Owners pull a pool robot out of the water by this part, wet-handed and in a hurry, with up to 140 N upward at the middle of the grip. It stands on two feet of a domed turret, 137 mm across at the joint, whose 3.2 mm screw holes lie at (±58, ±7.5) mm from the centre; the hand opening between the feet is 99 mm wide and its top is 24 mm above the joint. A separate insert closes the underside where the fingers go, everything lies in sun and chlorinated water, and 30,000 are needed a year.

A solid grip would sink and cool slowly in the mould, so this is a hollow arch, open below where the insert closes it. ASA takes the sun. The arch carries the turret's dome on up to 32.5 mm above the joint, which leaves 8.5 mm of grip over the hand opening once the insert is in.

The skin over the hollow is 2.5 mm. Three ribs, 1.6 mm thick, run along under the top and stiffen it; above each of them a line 0.6 mm deep runs along the grip.

Each foot has two bosses with blind pilot holes 7.8 mm deep, so the screws come from below and none shows. Each carries 140 / 4 = 35 N in a straight pull. Bending in the middle of the arch is the greater doubt, because the section is thin there, and a pull test has to settle it.

The model, in CadQuery:

```python
"""Handle."""

import math
import cadquery as cq

WALL = 2.5
DRAFT = 1
TURRET_Z, TURRET_R = 125, 79
HANDLE_Z = 181  # the hollow handle is parted from the turret here
DOME = [(75, 158.5), (72.8, 170), (69.5, 179), (63, 188.5), (55, 196), (45.5, 202), (32, 208), (16, 212.2), (0, 213.5)]
OPENING = [
    ((0, 205), (0, 14, 208), (0, 11, 212.8)),
    ((17, 203.8), (20, 14.5, 206.3), (22, 11.5, 210.3)),
    ((32, 199.8), (38, 16.5, 200.5), (41, 14, 203.7)),
    ((42, 193.3), (51, 19.5, 192.5), (55.3, 18, 194.3)),
    ((47.5, 186.3), (58.5, 23, 184), (63, 22.5, 185)),
    ((49.5, 180), (61.5, 27, 176.5), (66, 28, 175)),
    ((47, 176), (60.5, 32.5, 170.5), (65.3, 35, 166.5)),
    ((40, 174.4), (54.5, 41, 167.8), (59.5, 45, 161.3)),
    ((29, 173.7), (42, 53.5, 167.1), (46, 59, 159.2)),
    ((15, 173.5), (23, 64, 167), (25, 70.7, 158.6)),
    ((0, 173.5), (0, 68, 167), (0, 75, 158.5)),
]
OPENING_Z = 188
GRIP_LINES, GRIP_LINE_R, GRIP_LINE_DEPTH = (-5.5, 0, 5.5), 94, 0.6
GRIP_ROOM = ((21.5, HANDLE_Z), (9.3, 211))  # half width and height of the handle's hollow
HANDLE_SCREWS = [(x, y) for x in (-58, 58) for y in (-7.5, 7.5)]
PILOT = 2.4
BOSS = 6.5


def turned(profile, plane="XZ"):
    """A solid of revolution about the plane's upright axis, from its (radius, height) outline."""
    return cq.Workplane(plane).polyline(profile).close().revolve(360, (0, 0, 0), (0, 1, 0))


def post(d, z0, z1, draft=DRAFT):
    """A round post or hole that is d across at z0 and narrows toward z1."""
    return turned([(0, z0), (d / 2, z0), (d / 2 - abs(z1 - z0) * math.tan(math.radians(draft)), z1), (0, z1)])


def pilot(z0, z1):
    """The hole for a thread-forming screw that enters at z0, with its lead-in."""
    lead, taper = z0 + math.copysign(0.5, z1 - z0), abs(z1 - z0) * math.tan(math.radians(0.55))
    return turned([(0, z0), (PILOT / 2 + 0.35, z0), (PILOT / 2, lead), (PILOT / 2 - taper, z1), (0, z1)])


def closed_curve(points):
    edge = cq.Edge.makeSpline([cq.Vector(*p) for p in points], periodic=True, parameters=list(range(len(points) + 1)))
    return cq.Wire.assembleEdges([edge])


def skinned(*runs):
    """A solid through runs of closed lines, smooth within a run and creased between runs; the first and last line are flat."""
    faces = [cq.Face.makeFromWires(runs[0][0]), cq.Face.makeFromWires(runs[-1][-1])]
    for run in runs:
        # Only the skin round each run is kept, not its flat ends
        faces += [face for face in cq.Solid.makeLoft(run, len(run) == 2).Faces() if face.geomType() != "PLANE"]
    return cq.Solid.makeSolid(cq.Shell.makeShell(faces)).fix()


def creased(lines):
    return [list(pair) for pair in zip(lines, lines[1:])]


def dome(wall=0.0):
    """The turret before its opening is cut, or the same less a wall."""
    points = [cq.Vector(r, z) for r, z in DOME]
    ways = [(points[k + 1] - points[max(k - 1, 0)]).normalized() for k in range(len(points) - 1)] + [cq.Vector(-1, 0)]
    points = [p + cq.Vector(-way.y, way.x) * wall for p, way in zip(points, ways)]
    lean = (points[0] - cq.Vector(TURRET_R - wall, TURRET_Z)).normalized()
    foot = cq.Vector(TURRET_R - wall, TURRET_Z) - lean * (2 * wall)
    return (
        cq.Workplane("XZ")
        .spline(points, tangents=[lean, ways[-1]])
        .lineTo(0, foot.y)
        .lineTo(foot.x, foot.y)
        .close()
        .revolve(360, (0, 0, 0), (0, 1, 0))
        .rotate((0, 0, 0), (0, 0, 1), 180)
    )


def round_opening(half):
    """A closed line round the hand opening, from its half at +X."""
    return closed_curve((half + [(-x, y, z) for x, y, z in half[-2:0:-1]])[len(half) - 1 :] + half[: len(half) - 1])


def opening_line(share, side, out=0.0):
    """A line of the opening's wall, at a share of the way from its throat to the bevel, moved into the plastic by out."""
    half = [
        cq.Vector(x + (edge[0] - x) * share**2, side * edge[1] * share, z + (edge[2] - z) * share**2)
        for (x, z), edge, _ in OPENING
    ]
    near = [cq.Vector(-half[1].x, 0, half[1].z), *half, cq.Vector(-half[-2].x, 0, half[-2].z)]
    outward = [cq.Vector(a.z - b.z, 0, b.x - a.x).normalized() for a, b in zip(near, near[2:])]
    return [(p + n * out).toTuple() for p, n in zip(half, outward)]


def bevel_line(share, side):
    return [(a[0] + (b[0] - a[0]) * share, side * (a[1] + (b[1] - a[1]) * share), a[2] + (b[2] - a[2]) * share) for _, a, b in OPENING]


def opening(wall=0.0):
    """The hand opening with its bevels; with a wall, the same tunnel that much wider and without them."""
    tunnel = [opening_line(abs(share), math.copysign(1, share), wall) for share in (-1, -0.5, 0, 0.5, 1)]
    ends = []
    for side, edge in ((-1, tunnel[0]), (1, tunnel[-1])):
        lines = [edge] if wall else [edge, bevel_line(1.8, side)]
        ends.append(lines + [[(x * 1.2, side * 110, OPENING_Z + (z - OPENING_Z) * 1.2) for x, _, z in lines[-1]]])
    runs = [*creased(ends[0][::-1]), tunnel, *creased(ends[1])]
    return skinned(*[[round_opening(line) for line in run] for run in runs])


def under_grip_seam(share=0.12):
    """All that lies under the seam between the handle and its grip insert, which follows the bevel's inner edge."""
    seam = round_opening([(x, -120, z) for x, _, z in bevel_line(share, 1)])
    return cq.Solid.extrudeLinear(cq.Face.makeFromWires(seam), cq.Vector(0, 240, 0))


def grip_room():
    (y0, z0), (y1, z1) = GRIP_ROOM
    at = lambda z: y0 + (y1 - y0) * (z - z0) / (z1 - z0)
    wedge = (
        cq.Workplane("YZ")
        .polyline([(-at(170), 170), (at(170), 170), (at(220), 220), (-at(220), 220)])
        .close()
        .extrude(90, both=True)
    )
    return dome(WALL).intersect(wedge)


def arch():
    above = cq.Workplane("XY", origin=(0, 0, HANDLE_Z)).box(200, 100, 230 - HANDLE_Z, centered=(True, True, False))
    return dome().cut(opening()).intersect(above)


def make_handle():
    crown = DOME[-1][1]
    handle = arch().cut(under_grip_seam()).cut(grip_room())

    boss, boss_room = post(BOSS, HANDLE_Z + 18, HANDLE_Z), dome(1)
    for x, y in HANDLE_SCREWS:
        handle = handle.union(boss.translate((x, y, 0)).intersect(boss_room))

    # A rib under each of its lines stiffens the arch
    rib_room, tunnel = dome(1.5), opening(WALL + 0.2)
    for y in GRIP_LINES:
        rib = cq.Workplane("XY", origin=(0, y, crown)).rect(96, 1.6).extrude(HANDLE_Z + 6 - crown, taper=0.55)
        handle = handle.union(rib.intersect(rib_room).cut(tunnel))

    hole = pilot(HANDLE_Z, HANDLE_Z + 7.8)
    for x, y in HANDLE_SCREWS:
        handle = handle.cut(hole.translate((x, y, 0)))

    # Three lines along the top, which run out toward the feet
    line = turned([(GRIP_LINE_R, 0), (GRIP_LINE_R + 1.5, -2.2), (GRIP_LINE_R + 1.5, 2.2)], "XY")
    for y in GRIP_LINES:
        handle = handle.cut(line.translate((0, y, crown - GRIP_LINE_DEPTH - y**2 / 170 - GRIP_LINE_R)))
    return handle


result = make_handle()
```
